A lift cylinder's foot pivots on a pin through two steel cheeks, and one of these parts at each end stops the pin from moving out. From the cheek's outer face, the end of the 24.98 mm pin lies 0.1 mm inside; its hole opens to at most 26 mm at the face, and the pin has an M10 thread 24 mm deep for a bolt 25 mm long under its head. The bolt pulls with about 10 kN, the place is exposed to oil mist, and 120 are needed a year.

The part must bridge the pin's hole and bear on the cheek around it. A plain disc, 52 mm across, leaves a ring 13 mm wide outside the 26 mm opening. The bolt's 10 kN spreads there to about 6 MPa, so it won't mark the cheek.

At 4.76 mm thick, it leaves 20.1 mm of the bolt in the pin. That is two diameters of thread, and the bolt still doesn't touch the bottom. Because the pin ends just below the face, the disc seats on the cheek and not on the pin.

The disc is laser-cut from S355 plate with an 11 mm hole and zinc-plated against the mist. Nothing in it needs machining.

The part in OpenSCAD (millimetres):

```openscad
// Middle end washer.

$fn = 96;

T5 = 4.76;
CLEAR_10 = 11;  // clearance hole
WASHER_D = 52;
eps = 0.01;

difference() {
    cylinder(d = WASHER_D, h = T5);
    translate([0, 0, -eps])
        cylinder(d = CLEAR_10, h = T5 + 2 * eps);
}
```
